- Fixed outer tube of a lifting ram with a screw down its middle.
- Datum: the foot pin, with heights along the screw's axis.
- Gear block: its shoulder is at 34 mm, and its spigot enters the tube by 12 mm. One M4 screw enters it from each side at 40 mm, 19 mm behind the lead screw's axis.
- Ram: 30 mm square on the screw's axis. It needs 1 mm clear on three sides, and 11 mm at the back for limit switches on a strip. A plastic guide at its foot slides in the bore with 0.2 mm clear a side, and is notched to pass the switches.
- Strip screws, M3: at 80 and 418 mm.
- When shut, the ram's head comes down to 433 mm. A guide collar stands 8 mm over the tube's end.
- Switch wires leave at 51 mm.
- Load: 1.2 N m of screw torque, 2.4 peak; no push.
- 600 a year.

Since the screw and gear block take the push, this tube only guides the ram and stops it turning. A rectangular bore does both. The ram and its clearances need 32 mm one way, and 15 + 1 + 15 + 11 = 42 mm the other.

With 2 mm walls that makes a 46 x 36 mm box in 6063-T6, its middle 5 mm behind the screw. It is sawn from profile and drilled.

It runs from 34 to 423 mm, 389 mm long. With the collar on, the top is at 431 mm, 2 mm under the ram's head when shut. That is as long as the tube can be, which keeps the most overlap when the ram is out.

Plain clearance holes pass the block and strip screws, and a 6 mm hole in one side wall lets the wires out.

The model, in build123d:

```python
"""Outer tube."""

import math
from dataclasses import dataclass
from build123d import *

PITCH = {3: 0.5, 4: 0.7, 5: 0.8, 6: 1, 8: 1.25, 10: 1.5, 12: 1.75}  # ISO 261 coarse
CLEAR = {3: 3.4, 4: 4.5, 5: 5.5, 6: 6.6, 8: 9, 10: 11}  # ISO 273 medium
OUTER_W = 46
OUTER_T = 36
OUTER_MID = -5
TUBE_WALL = 2
OUTER_TO = 423
COLLAR_LAP = 10
BLOCK_FROM = 28
BLOCK_T = 6
TUBE_SCREW = (-19, 40)
BLOCK_TOP = BLOCK_FROM + BLOCK_T
STRIP_SCREWS = (80, OUTER_TO - COLLAR_LAP / 2)


@dataclass(frozen=True)
class Bore:
    """A drilled hole: its mouth, its way in, its finished diameter and the depth of that diameter."""

    at: tuple
    along: tuple
    d: float
    depth: float
    tapped: bool = False
    reamed: bool = False
    blind: bool = False
    sink: float = 0

    @property
    def drill(self):
        return round(self.d - PITCH[self.d], 1) if self.tapped else self.d - 0.2 * self.reamed

    @property
    def drill_depth(self):
        return self.depth + (3 * PITCH[self.d] if self.tapped and self.blind else 0)


def drill(bores):
    """Cuts holes in the part that is being built."""
    tools = []
    for b in bores:
        r, core = b.d / 2, b.drill / 2
        mouth = [(b.sink / 2, 0), (r, b.sink / 2 - r)] if b.sink else [(r, 0)]
        pilot = [(core, b.depth), (core, b.drill_depth)] if b.tapped else []
        floor = [*pilot, (0, b.drill_depth + 0.6 * core)] if b.blind else [(0, b.depth)]
        section = Face(Wire.make_polygon([(x, 0, z) for x, z in [(0, 0), *mouth, (r, b.depth), *floor]]))
        tools.append(Plane(b.at, z_dir=b.along) * Solid.revolve(section, 360, Axis.Z))
    add(tools, mode=Mode.SUBTRACT)


def raise_from(outline, z0, z1, mode=Mode.ADD, taper=0):
    extrude(Pos(0, 0, z0) * outline, abs(z1 - z0), dir=(0, 0, math.copysign(1, z1 - z0)), taper=taper, mode=mode)


def box_section(width, height, wall):
    with BuildSketch() as section:
        RectangleRounded(width, height, wall)
        Rectangle(width - 2 * wall, height - 2 * wall, mode=Mode.SUBTRACT)
    return section.sketch


def outer_tube_holes():
    return [Bore((TUBE_SCREW[0], OUTER_T / 2, TUBE_SCREW[1]), (0, -1, 0), CLEAR[4], OUTER_T), Bore((TUBE_SCREW[0], OUTER_T / 2, 51), (0, -1, 0), 6, TUBE_WALL),
            *[Bore((OUTER_MID - OUTER_W / 2, 0, w), (1, 0, 0), CLEAR[3], TUBE_WALL) for w in STRIP_SCREWS]]


with BuildPart() as tube:
    raise_from(Pos(OUTER_MID, 0) * box_section(OUTER_W, OUTER_T, TUBE_WALL), BLOCK_TOP, OUTER_TO)
    drill(outer_tube_holes())

result = tube.part
```
